The sloping back of a conveyor's incline needs a lid that one person can take off to reach the belt. The casing is 424 mm wide outside, and the gap between the covers above and below is 1409 mm long. Measured from the centre line and the gap's upper end, M6 threads lie 196.5 mm to each side at 60, 490, 920 and 1350 mm, level with the walls' edges. A lifting eye bolt with a 40 mm collar comes up through the lid on the centre line at 300 mm; it is screwed in after the lid is on. The lid carries only its own weight and keeps splashes in and hands out. Yearly need: 200.

Since one person handles it, weight sets the thickness: 1.5 mm S235 weighs 0.42 x 1.406 x 0.0015 m x 7850 = 7.0 kg, against 9.3 kg in 2 mm. Screws every 430 mm hold the thin sheet down on the walls.

It is a flat laser-cut blank with no bends, 420 x 1406 mm. That leaves 2 mm to each outer face of the casing, 1 mm to the cover above and 2 mm to the one below. Corners are rounded to 3 mm for the hands.

The eight holes are 7 mm, so that M6 screws find threads spread over 1.3 m of welded casing. The eye bolt's hole is 50 mm and clears the collar by 5 mm all round. The bolt has to come out before the lid does.

The model, in build123d:

```python
"""Incline cover."""

import math
from build123d import *

SHEET = 3
CORNER_R = 3
HALF = 212  # half of the width outside
INSIDE = HALF - SHEET
HEAD_TOP = 1720
BROW = (104, HEAD_TOP)
THROAT = (793, 491)
COVER_T, COVER_HALF, COVER_HOLE = 2, HALF - 2, 7
COVER_STRIP = (25, 6)
COVER_SCREW_X = INSIDE - COVER_STRIP[0] / 2
INCLINE_COVER_T = 1.5
INCLINE_COVER_SCREWS = (60, 490, 920, 1350)
LIFT_AT = 300
LIFT_BAR = (50, 25)
CUT = Mode.SUBTRACT
SIDES = (1, -1)  # near, far
X, Y, Z = Vector(1, 0, 0), Vector(0, 1, 0), Vector(0, 0, 1)


def outline(plane, points):
    """A closed sketch through (u, v) or (u, v, corner radius)."""
    corners = []
    for k, point in enumerate(points):
        before, at, after = (Vector(*points[i % len(points)][:2]) for i in (k - 1, k, k + 1))
        if len(point) == 2:
            corners.append([at])
            continue
        a, b = (before - at).normalized(), (after - at).normalized()
        half = math.acos(a.dot(b)) / 2
        reach, depth = point[2] / math.tan(half), point[2] / math.sin(half) - point[2]
        corners.append([at + a * reach, at + (a + b).normalized() * depth, at + b * reach])
    with BuildSketch(plane) as sketch:
        with BuildLine():
            for corner, following in zip(corners, corners[1:] + corners[:1]):
                if len(corner) == 3:
                    ThreePointArc(*corner)
                Line(corner[-1], following[0])
        make_face()
    return sketch.sketch


def across(axis, at):
    """The sketch plane square to an axis: (y, z) across X, (x, z) across Y, (x, y) across Z."""
    return Plane.YZ.offset(at) if axis == X else Plane.XZ.offset(-at) if axis == Y else Plane.XY.offset(at)


def prism(axis, start, end, points, mode=Mode.ADD):
    """Extrudes an outline along an axis."""
    extrude(outline(across(axis, start), points), end - start, dir=axis, mode=mode)


def rounds(axis, start, end, diameter, places=((0, 0),), mode=Mode.ADD):
    """Extrudes circles along an axis."""
    with BuildSketch(across(axis, start)) as sketch:
        with Locations(*places):
            Circle(diameter / 2)
    extrude(sketch.sketch, end - start, dir=axis, mode=mode)


def holes(axis, start, end, diameter, places=((0, 0),)):
    rounds(axis, start, end, diameter, places, CUT)


def rectangle(u, v, *radius):
    return [(u[0], v[0], *radius), (u[1], v[0], *radius), (u[1], v[1], *radius), (u[0], v[1], *radius)]


with BuildPart() as cover:
    prism(Z, 0, INCLINE_COVER_T, rectangle((-COVER_HALF, COVER_HALF), (1, math.dist(BROW, THROAT) - COVER_T), CORNER_R))
    holes(Z, 0, INCLINE_COVER_T, COVER_HOLE, [(side * COVER_SCREW_X, y) for side in SIDES for y in INCLINE_COVER_SCREWS])
    holes(Z, 0, INCLINE_COVER_T, LIFT_BAR[0], [(0, LIFT_AT)])

result = cover.part
```
